Regrind from a granulator drops into a bin that slides out forward over a steel deck. Needed: the bin's front panel. Heights are from the deck.

- The bin's two sides are 2 mm sheet, 308 apart inside and 255 deep. They stand on the deck, and their front edges reach a height of 605.
- A sloping trough meets the panel's back at a height of 289 and falls away to the rear below that.
- Guides on the deck, 15 high, leave 313 between them.
- The screen box above passes at a height of 610.
- A bought handle, with M6 threads 176 apart, is to be mounted so that the bin slides when pulled and doesn't tip.
- No regrind may leak out or catch on screws.
- 150 a year, painted.

Where the handle goes matters most. The bin tips about its front edge when friction times pull height exceeds the distance to its centre of mass, about 91 when it is empty; regrind in the trough moves that rearward. A handle near the top, at 600, would tip the empty bin at a friction of only 0.15. At a height of 129 it would take 0.71, so the bin slides.

That height also lies below the trough's joint at 289. The screw heads are then behind the panel but under the trough, out of the regrind.

The panel itself is flat 2 mm DC01, laser-cut. It is 312 wide, so it covers the front edges of both sides and is welded to them from outside, with 0.5 left to each guide. The seams start 20 above the deck, as a bead lower down would rub on the guides. The lower edge is 2 above the deck, so only the sides slide. The top ends level with the sides at 605, clear of the screen box.

Two holes of 6.6 take the handle's screws.

CAD program (OpenSCAD, mm):

```openscad
// Bin front. z = 0 is the floor; the deck's top, from which the brief measures, is at z = 141.

$fn = 96;

eps = 0.01;

CLEAR_M6 = 6.6;  // ISO 273 clearance hole

SHEET = 2;
UNDER = 135;
DECK_THICK = 6;
DECK = UNDER + DECK_THICK;
HANDLE_PITCH = 176;
ROTOR_Y = 310;
ROTOR_Z = 740;
TILT = 45;

// [y, z] of a point in the frame of the cutter above the bin, which is tilted about its rotor's axis.
function upright(v, w) = [
    ROTOR_Y + v * cos(TILT) + w * sin(TILT),
    ROTOR_Z - v * sin(TILT) + w * cos(TILT)
];

FOOT_W = -165;
BIN_HALF = 154;
BIN_FRONT = upright(-175, FOOT_W - 2);
BIN_HANDLE_Z = 270;  // low, so that the bin slides before it tips

module block(x0, x1, y0, y1, z0, z1) {
    translate([x0, y0, z0])
        cube([x1 - x0, y1 - y0, z1 - z0]);
}

module handle_holes() {
    for (side = [-1, 1])
        translate([side * HANDLE_PITCH / 2, BIN_FRONT[0] + eps, BIN_HANDLE_Z])
            rotate([90, 0, 0])
                cylinder(d = CLEAR_M6, h = SHEET + 2 * eps);
}

difference() {
    block(-BIN_HALF - SHEET, BIN_HALF + SHEET,
          BIN_FRONT[0] - SHEET, BIN_FRONT[0],
          DECK + 2, BIN_FRONT[1]);
    handle_holes();
}
```
